The front corners of a generator's canopy are its air inlets, and take the knocks. Datum: outer front edge, mid-height; x outward, y rearward.

- Room: 1,385 between deck and eave.
- The side runs from the datum to x = 63 at y = 485, then straight back to a door at y = 534. The front reaches x = -127.
- Steel sleeves, 16 across, pass through to the door hinges at y = 511, heights ±385 and ±461.
- A steel baffle is screwed behind the front at x = -77, y = 85, heights ±91 and ±455, with M5.
- A mesh is screwed 34.5 behind the side, 130 (heights ±455, -91) and 420 (±455, 91) from the edge, M5.
- A door holder, M6, sits on the side 20 from the edge, at mid-height.
- At least 0.15 m² of opening.
- Sun, frost and rain; 800 a year, both sides alike.

A knocked steel corner dents and rusts; HDPE springs back and is coloured through. At 800 a year rotational moulding fits: the mould is cheap, and it gives a closed hollow body with 4 mm walls that is stiff without ribs.

Seven slots, 383 x 84 at a pitch of 182, let the air in. Behind the front post, which is 85 deep, they run right through and leave about 0.2 m². The process wants soft shapes, so slot corners have a radius of 36 and their mouths 13.

Plastic grows in the sun, some 3 mm each way from the middle. The body is therefore 1,375 high, with 5 mm free at each end, and the sleeve holes are 24 for 16 mm sleeves. The baffle's screws hold the front, so at the outer sleeves the plastic moves 1.9 mm rearward as well as 2.0 up or down, 2.7 in all. Holes of 21 would leave only 2.5, and bind; 24 leaves 4. The doors hang on steel, so their weight never reaches the plastic.

Screws go into rivet nuts, in holes of 7 and 9 drilled afterwards between and beside the slots. Turned over, the moulding fits the other side.

Without a drain, rain that creeps in round the sleeves could stand some 210 mm deep below them, and freeze. Each end therefore has a 10 mm hole, drilled in the middle of the front post, as either end may be the lower one.

CAD program (FreeCAD, mm):

```python
"""Red corner."""

import math
import FreeCAD as App
import Part
from FreeCAD import Vector

HALF = 595
DECK = 690
EAVE = 2075
END_Y, END_HALF, TAPER_Y = 25, 532, 510  # both ends of the canopy narrow
BAY_HALF = 405  # between the corner posts
POST_Y = 1560  # step posts, arch and lifting eye
WALL_Z, WALL_HALF = (DECK + EAVE) / 2, (EAVE - DECK) / 2
TAPER = math.degrees(math.atan2(HALF - END_HALF, TAPER_Y - END_Y))
X, Y, Z = Vector(1, 0, 0), Vector(0, 1, 0), Vector(0, 0, 1)
BOTH = (1, -1)
OPENING = 1005
REBATE = 34.5
CORNER_WALL = 4
CORNER_DEEP = 85
CORNER_R = 8
SLEEVE_D = 16
SLEEVE_HOLE = SLEEVE_D + 8  # in the sun the plastic moves 2.7 at the outer sleeves
DRAIN_D = 10
GROWTH_GAP = 5
SLOTS, SLOT_PITCH, SLOT_FROM, SLOT_TO, SLOT_H, SLOT_R, SLOT_MOUTH, SLOT_DEEP = 7, 182, 54, 437, 84, 36, 13, 48
HOLDER_AT = 20
RIVET_NUTS = {5: dict(hole=7), 6: dict(hole=9)}
MESH_SCREWS = [(s, k * SLOT_PITCH / 2) for s, middle in ((130, -1), (420, 1)) for k in (-5, middle, 5)]
BAFFLE_SCREWS = [(455, WALL_Z + k * SLOT_PITCH / 2) for k in (-5, -1, 1, 5)]
DOOR_GAP = 4
SIDE_HINGE = dict(foot=(0, 9, 37), bolts=38)
SIDE_HINGE_Z = 423


def outline(*points):
    """A face through (u, v, radius) points, rounded at each corner."""
    spots, corners, edges = [Vector(u, v, 0) for u, v, r in points], [], []
    for k, spot in enumerate(spots):
        back, on = ((spots[(k + step) % len(spots)] - spot).normalize() for step in (-1, 1))
        half, r = math.acos(back.dot(on)) / 2, points[k][2]
        corners.append([spot + back * (r / math.tan(half)),
                        spot + (back + on).normalize() * (r / math.sin(half) - r),
                        spot + on * (r / math.tan(half))])
    for here, following in zip(corners, corners[1:] + corners[:1]):
        edges.append(Part.Arc(*here).toShape())
        edges.append(Part.LineSegment(here[-1], following[0]).toShape())
    return Part.Face(Part.Wire(edges))


def holes(d, starts, way, deep, at=App.Rotation()):
    """Cylinders to cut, from their start points; at turns them about the origin."""
    return [Part.makeCylinder(d / 2, deep, at.multVec(start), at.multVec(way)) for start in starts]


def middle_of(edge):
    return edge.valueAt(edge.getParameterByLength(edge.Length / 2))


def sharp_edges(solid):
    edges = []
    for edge in solid.Edges:
        faces = solid.ancestorsOfType(edge, Part.Face)
        if len(faces) != 2:
            continue
        point = middle_of(edge)
        a, b = (face.normalAt(*face.Surface.parameter(point)) for face in faces)
        if a.getAngle(b) > math.acos(0.9):
            edges.append(edge)
    return edges


def hinge_bolts(hinge, edge, heights):
    """(y, z) of the bolts that hold the hinges' fixed parts beside a door's edge."""
    return [(edge + sum(hinge["foot"][1:]) / 2, z + s * hinge["bolts"]) for z in heights for s in BOTH]


WALL_HINGE_BOLTS = hinge_bolts(SIDE_HINGE, OPENING - DOOR_GAP, (SIDE_HINGE_Z, -SIDE_HINGE_Z))
CORNER_FACE = App.Rotation(Z, -TAPER)
SLOT_ZS = [(k - (SLOTS - 1) / 2) * SLOT_PITCH for k in range(SLOTS)]
CORNER_SLEEVES = [(POST_Y - END_Y - y, z) for y, z in WALL_HINGE_BOLTS]


def slot_core(inset):
    """The room of the slot at z = 0, rounded at its bottom."""
    bottom, half, r = -SLOT_DEEP - inset, SLOT_H / 2 + inset, SLOT_R + inset
    y0, y1 = SLOT_FROM - inset, SLOT_TO + inset
    profile = outline((y0, -half, r), (y1, -half, r), (y1, half, r), (y0, half, r))
    # u along y, v along z
    profile.Placement = App.Placement(Vector(bottom, 0, 0), App.Rotation(Vector(1, 1, 1), 120))
    core = profile.extrude(X * (HALF - END_HALF - bottom))
    return core.makeFillet(10 + inset, [e for e in core.Edges if e.CenterOfMass.x < bottom + 0.01])


def corner_body(inset):
    """The moulding's outside, or with an inset of one wall the room in it."""
    tilt = math.radians(TAPER)
    out, kink, end, post = HALF - END_HALF, TAPER_Y - END_Y, POST_Y - OPENING - END_Y, BAY_HALF - END_HALF
    r, back, deep = CORNER_R - inset, REBATE - inset, CORNER_DEEP - inset

    def slanted(y, depth):
        return y * math.tan(tilt) - depth / math.cos(tilt)

    profile = outline(
        (post + inset, inset, r),
        (slanted(inset, inset), inset, r),
        (out - inset, kink + inset * math.tan(tilt / 2), 60 - inset),
        (out - inset, end - inset, r),
        (out - back, end - inset, r),
        (out - back, kink + back * math.tan(tilt / 2), 20 + inset),
        (slanted(deep, back), deep, 10 + inset),
        (post + inset, deep, r),
    )
    top = WALL_HALF - GROWTH_GAP - inset
    profile.translate(Vector(0, 0, -top))
    body = profile.extrude(Vector(0, 0, 2 * top))

    core = slot_core(inset)
    body = body.cut([core.translated(Vector(0, 0, z)) for z in SLOT_ZS])

    # slot mouths in the slanted face, then all other edges
    outward = CORNER_FACE.multVec(X)
    mouths = []
    for edge in sharp_edges(body):
        point = middle_of(edge)
        if -point.dot(outward) < inset + 1 and abs(point.z) < SLOT_ZS[-1] + SLOT_H:
            mouths.append(edge)
    body = body.makeFillet(SLOT_MOUTH - inset, mouths)
    return body.makeFillet(r - 1, sharp_edges(body))


def make_red_corner():
    corner = corner_body(0).cut(corner_body(CORNER_WALL))
    cuts = holes(SLEEVE_HOLE, [Vector(0, y, z) for y, z in CORNER_SLEEVES], X, HALF - END_HALF + 1)
    # drains, through both ends of the front post
    cuts += holes(DRAIN_D, [Vector((BAY_HALF - END_HALF) / 2, CORNER_DEEP / 2, -WALL_HALF)], Z, 2 * WALL_HALF)
    cuts += holes(RIVET_NUTS[6]["hole"], [Vector(-CORNER_WALL - 1, HOLDER_AT, 0)], X, CORNER_WALL + 1, CORNER_FACE)
    cuts += holes(RIVET_NUTS[5]["hole"], [Vector(-REBATE, y, z) for y, z in MESH_SCREWS], X, CORNER_WALL + 1, CORNER_FACE)
    cuts += holes(RIVET_NUTS[5]["hole"], [Vector(x - END_HALF, CORNER_DEEP - CORNER_WALL - 1, z - WALL_Z) for x, z in BAFFLE_SCREWS], Y, CORNER_WALL + 1)
    return corner.cut(cuts)


result = make_red_corner()
Part.show(result)
```
